A see-through shopping basket has a thin bent wall that ends too low and has nowhere to hold it. The collar finishes the top and gives the hands their grip. Datum: the wall's top edge.
- Wall, outside: 454 mm long, 379 mm wide. Front radius 530 mm, front corners 110 mm, sides 700 mm, rear corners 15 mm, rear flat; short flats lie between the arcs.
- The collar goes round the outside and is joined to the wall for good.
- It raises the rim by at least 85 mm.
- Two adults' hands, one each side, opposite each other and near the middle of the length.
- Load: 290 N when the full basket is lifted, at worst on one hand.
- The cart's body stands 8 mm behind the wall's rear. Higher up, where the rim passes when the basket is lifted, two caps stand 4.5 mm behind it.
- Food contact with wet and frozen packs. 60 a year.

The collar is a band of 3 mm smoked polycarbonate: see-through, tough when cold, and easy to bend hot. It is cut flat with its hand slots, bent round a form to the wall's own arcs, and closed by a bonded seam at the rear.

It is 116 mm high. The lower 20 mm laps the wall, with 0.2 mm left for a gap-filling adhesive, and the rest raises the rim by 96 mm. At the rear it adds 3.2 mm, which leaves nearly 5 mm to the cart's body, and 1.3 mm to the caps as the basket is lifted past them.

Each slot is 132 × 47 mm, room for a hand, with 14 mm corners so that no crack starts there. Above it 31.5 mm of sheet is left. If one hand takes all 290 N in the middle, that strip sees 290 × 132/4 = 9.6 N·m, or 9,600 / (3 × 31.5²/6) = 19 MPa, about a third of what polycarbonate bears.

The strip is strong enough, but bare it is no fit grip: its lower edge is only 3 mm wide, and 290 N on a hand 85 mm wide press with 290 / (3 × 85) = 1.1 MPa, which hurts and can cut. So a round polycarbonate bar, 12 mm thick and 100 mm long, is bonded over each slot's upper edge, which brings this down to 290 / (12 × 85) = 0.3 MPa. The bar is straight, and its groove, 3.4 mm wide and 6 mm deep, is milled to the side's arc. A lifting hand presses it onto the sheet, so the bond doesn't carry the basket. It leaves 41 mm of the slot's height for the fingers, and it stiffens the strip, which the sum above leaves out. The slots' edges and the rim are rounded by 1 mm while the sheet is flat.

The part in CadQuery (millimetres):

```python
"""Basket collar.

z = 0 is the floor under the cart, and the wall's top edge lies at z = 779. +x points to the rear, and x = 0 is the middle of the hand slots.
"""

from math import cos, radians, sin
import cadquery as cq

PLAN_FRONT = -222
PLAN_ARCS = [(530, 9), (110, 81), (700, 109)]  # radius, heading at its end
PLAN_FLAT = 4  # a flat between two arcs, for the hot bender
FAR = 1200
RIM_Z = 875
COLLAR_Z = 759
BASKET_REAR = 232
BASKET_CORNER = 15
BASKET_SHEET = 3
BASKET_SEAM, BASKET_GLUE = 0.2, 0.2  # the rear wall's seam is trimmed on the form; all joints take a gap-filling adhesive
SLOT_L, SLOT_H, SLOT_R, SLOT_Z = 132, 47, 14, 820
SLOT_GRIP_D, SLOT_GRIP_L, SLOT_GRIP_Y, SLOT_GRIP_ROUND = 12, 100, 190, 2  # a straight bar over each slot's upper edge
EDGE_ROUND = 1  # on the slots and the rim, for the hands


def polar(r, angle, centre=(0, 0)):
    return centre[0] + r * cos(radians(angle)), centre[1] + r * sin(radians(angle))


def plan_arcs():
    """The left half of the plan from the front to the rear: centre, radius, first and last heading of each arc."""
    arcs, point, heading = [], (PLAN_FRONT, PLAN_FLAT / 2), 0
    for radius, end in PLAN_ARCS + [(BASKET_CORNER, 180)]:
        flat = PLAN_FLAT
        if end == 180:
            flat = (BASKET_REAR - point[0] - radius * (1 + cos(radians(heading)))) / sin(radians(heading))
        centre = polar(radius, heading, polar(flat, heading - 90, point))
        arcs.append((centre, radius, heading, end))
        point, heading = polar(-radius, end, centre), end
    return arcs


def prism(grow, z0, z1):
    outline = cq.Workplane("XY", origin=(0, 0, z0)).moveTo(PLAN_FRONT - grow, 0)
    for centre, radius, first, end in plan_arcs():
        start, middle, stop = (polar(-radius - grow, a, centre) for a in (first, (first + end) / 2, end))
        outline = outline.lineTo(*start).threePointArc(middle, stop)
    return outline.lineTo(stop[0], 0).mirrorX().extrude(z1 - z0)


def basket_ring(outside, z0, z1):
    seam = cq.Workplane("XY").box(FAR, BASKET_SEAM, 2 * FAR, centered=(False, True, True))
    return prism(outside, z0, z1).cut(prism(outside - BASKET_SHEET, z0, z1)).cut(seam)


def slot_grip(side):
    """Bonded on; drawn without its groove, which the sheet and the adhesive fill."""
    return (
        cq.Workplane("YZ", origin=(-SLOT_GRIP_L / 2, side * SLOT_GRIP_Y, SLOT_Z + SLOT_H / 2))
        .circle(SLOT_GRIP_D / 2)
        .extrude(SLOT_GRIP_L)
        .edges("%CIRCLE")
        .fillet(SLOT_GRIP_ROUND)
    )


slots = (
    cq.Workplane("XY")
    .box(SLOT_L, 2 * FAR, SLOT_H)
    .edges("|Y")
    .fillet(SLOT_R)
    .translate((0, 0, SLOT_Z))
)
collar = basket_ring(BASKET_SHEET + BASKET_GLUE, COLLAR_Z, RIM_Z).cut(slots)

slot_edges = [edge for face in collar.faces().vals() for wire in face.innerWires() for edge in wire.Edges()]
rim_edges = collar.faces(">Z").edges("not |X").vals()  # all but the two at the seam
collar = collar.newObject([*slot_edges, *rim_edges]).fillet(EDGE_ROUND)

for side in (-1, 1):
    collar = collar.union(slot_grip(side))

result = collar
```
